- Closes the top of one arm of a busway housing, from x = 75 to x = 292 from the tee's centre.
- Across the housing, from its middle (y) and the run's axis (z): flanges from y = ±87 to ±90, tops at z = 71 as far out as y = ±87.6, then falling 0.6 mm to the outer face. Inside each, a ledge from z = 59 to 67 reaches in to about y = ±83.5.
- Gaskets on the ledges, 6 mm high when free, must end up 4 to 4.5 high.
- The rear flange has two 5 mm holes at z = 63, 55 mm either side of the cover's middle. The front flange has none, and nothing may show on front or top.
- Inside, metalwork and spacers reach y = ±77 and bolt heads z = 68.7.
- At the outer end a 12 mm sponge and a 4 mm fence cross under the cover; at the inner end, a sponge angle.
- Comes off with a hand tool while the next section blocks any lengthwise slide. Must be earthed and fit only one way round.
- 1,000 a year.

With the ends blocked and the front bare, the cover has to hook at the front and be screwed at the rear. I extrude it in 6063-T6 as a 3 mm plate with two different legs, which also stops it fitting back to front.

The front leg ends in a hook that reaches about 2.5 mm under the ledge. The hook's flat top lies 0.8 mm below the ledge bare and about 0.5 painted, so the front edge can rise no further on its gasket. A 12 degree tilt frees it.

The rear leg is about 6.2 mm thick at the holes, 1.5 diameters of M4 thread. It is milled to size from the hook, so the die's scatter in width drops out. The screws also earth the cover, so their washers must bite through the flange's paint.

Both legs are cut back 18 mm at each end: 12 for the sponge, 4 for the fence, 2 clear. Only the flat plate crosses the seals. Two fine lines run along the top.

The model, in OpenSCAD:

```openscad
// Top cover. Drawn about its middle: x = 0 here is x = 183.5 from the tee's centre. The front, with the hook, is at -y.

$fn = 96;

HALF_WIDTH = 90;
HALF_HEIGHT = 71;
WALL = 3;
DIE_RADIUS = 0.4;
FLANGE_IN = HALF_WIDTH - WALL;
BEAD = 3;  // a rib inside each flange, which carries a gasket and holds a cover's leg
BEAD_UNDER = 59;
BEAD_TOP = 67;
BEAD_LEAN = 4;  // degrees, of its face: the cover's rear leg swings clear of it
COVER_UNDER = HALF_HEIGHT;
COVER_TOP = COVER_UNDER + WALL;
LEG_IN = 80.3;  // the front leg, 1.1 clear of the bead
LEG_OUT = 82.3;
HOOK_OUT = 85.9;  // as clear of the flange
HOOK_TOP = 58.2;  // flat, so it holds as low at any width: 0.8 under the bead before painting and 0.5 after
HOOK_SOLE = 56;
HOOK_HEEL = 1.5;  // a bevel, which swings past ties and blocks
BOSS_IN = 77.5;  // the rear leg is thick enough for 1.5 diameters of thread
BOSS_BEVEL = 1;  // leads it past the gasket
LINE_Y = 26;
LINE_WIDTH = 1.4;
LINE_DEPTH = 0.5;
COVER_START = 75;  // from the tee's centre; this end lies on the sponge angle
MAIN_COVER_END = 292;
SCREW_Z = (BEAD_UNDER + BEAD_TOP) / 2;
SHORT_SCREWS = [-55, 55];  // from a cover's middle: left and right covers are alike, and none fits back to front
SEAL_THICK = 12;  // sponge, too thick to buckle
FENCE_THICK = 4;
LEG_GAP = 2;  // to the fence
CUT_BACK = SEAL_THICK + FENCE_THICK + LEG_GAP;
SCREW_D = 4;

length = MAIN_COVER_END - COVER_START;
screws = SHORT_SCREWS;
eps = 0.01;

// A closed outline from its half at +y.
function both_sides(half) =
    concat(half, [for (i = [len(half) - 1 : -1 : 0]) [-half[i][0], half[i][1]]]);

// Where the bead's leaning face lies at this height.
function bead_face(z) = FLANGE_IN - BEAD - (BEAD_TOP - z) * tan(BEAD_LEAN);

function rear_leg() =
    let (bevel = BEAD_UNDER + BOSS_BEVEL)
    [
        [BOSS_IN, COVER_UNDER],
        [BOSS_IN, BEAD_UNDER],
        [bead_face(BEAD_UNDER) - BOSS_BEVEL, BEAD_UNDER],
        [bead_face(bevel), bevel],
        [bead_face(COVER_UNDER), COVER_UNDER]
    ];

function cover_outline(boss) =
    let (
        plate = both_sides([
            [HALF_WIDTH, COVER_UNDER],
            [HALF_WIDTH, COVER_TOP],
            [LINE_Y + LINE_WIDTH / 2, COVER_TOP],
            [LINE_Y, COVER_TOP - LINE_DEPTH],
            [LINE_Y - LINE_WIDTH / 2, COVER_TOP]
        ]),
        hook = [
            [-LEG_OUT, COVER_UNDER],
            [-LEG_OUT, HOOK_TOP],
            [-HOOK_OUT, HOOK_TOP],
            [-HOOK_OUT, HOOK_SOLE],
            [-LEG_IN - HOOK_HEEL, HOOK_SOLE],
            [-LEG_IN, HOOK_SOLE + HOOK_HEEL],
            [-LEG_IN, COVER_UNDER]
        ]
    )
    concat(boss, plate, hook);

// An extrusion's section, its corners rounded.
module die(outline) {
    offset(r = DIE_RADIUS) offset(delta = -DIE_RADIUS)
        offset(r = -DIE_RADIUS) offset(delta = DIE_RADIUS)
            polygon(outline);
}

// A sawn length of an aluminium extrusion, along x.
module profile(start, end) {
    translate([start, 0, 0])
        rotate([90, 0, 90])
            linear_extrude(height = end - start)
                children();
}

module lid() {
    difference() {
        profile(-length / 2, length / 2)
            die(cover_outline(rear_leg()));

        for (x = [-length / 2, length / 2])
            translate([x - CUT_BACK, -FLANGE_IN, HOOK_SOLE - eps])
                cube([2 * CUT_BACK, 2 * FLANGE_IN, COVER_UNDER - HOOK_SOLE + eps]);

        for (x = screws)
            translate([x, 0, SCREW_Z])
                rotate([-90, 0, 0])
                    cylinder(d = SCREW_D, h = HALF_WIDTH);
    }
}

lid();
```
